A steel cover closes the rear opening of an outdoor robot's body and comes off for service. It needs a seal good for IP52. Measure from the cover's upper bend line, on the centre line.
- The opening reaches 150 mm to either side and from 18 to 114 mm down, with 12 mm corners.
- The flat seat starts 4 mm below the bend line.
- Spacers of 10 mm diameter hold the cover 3 mm off the seat. They stand 130 mm down, at ±50 and ±168 mm.
- The cover is 2 mm sheet and has no screws between the bend line and the opening. Above the bend line it runs on up a slope as the control panel, screwed down on spacers of the same height; the nearest two screws sit 19 mm up the slope, at ±168 mm.
- The seal must stay on the body when the cover comes off. Twenty are needed a year.

With spacers fixing the gap at 3 mm, the seal's free height decides how hard it presses. I take self-adhesive closed-cell EPDM foam of 4.5 mm, squeezed by a third. That takes up uneven sheet. The seal's top run needs no screws of its own, because the bend stiffens the cover there and the panel's screws just above hold it down against the foam.

The ring is 10 mm wide all round, 320 × 116 mm outside and 300 × 96 mm inside. Its lower edge ends 124 mm down, 1 mm short of the spacers, and its sides end 3 mm short of them. The screws therefore stay outside the sealed area. The inner corners follow the opening's 12 mm radius and the outer ones have 22 mm, which keeps the width constant.

Laser cutting from sheet needs no die, and one unbroken frame has no joints to leak.

The part in OpenSCAD (millimetres):

```openscad
// Tail gasket.

$fn = 96;

gasket_t = 4.5;
gasket_w = 10;
opening_w = 300;
tail_window = [[0, 66], opening_w, 96];
corner_r = 12;

module rounded_rectangle(w, l, r) {
    offset(r) square([w - 2 * r, l - 2 * r], center = true);
}

// A frame of self-adhesive, closed-cell EPDM foam round an opening, squeezed by a third
module gasket(centre, w, l) {
    translate(centre)
        linear_extrude(gasket_t)
            difference() {
                rounded_rectangle(w + 2 * gasket_w, l + 2 * gasket_w, corner_r + gasket_w);
                rounded_rectangle(w, l, corner_r);
            }
}

gasket(tail_window[0], tail_window[1], tail_window[2]);
```
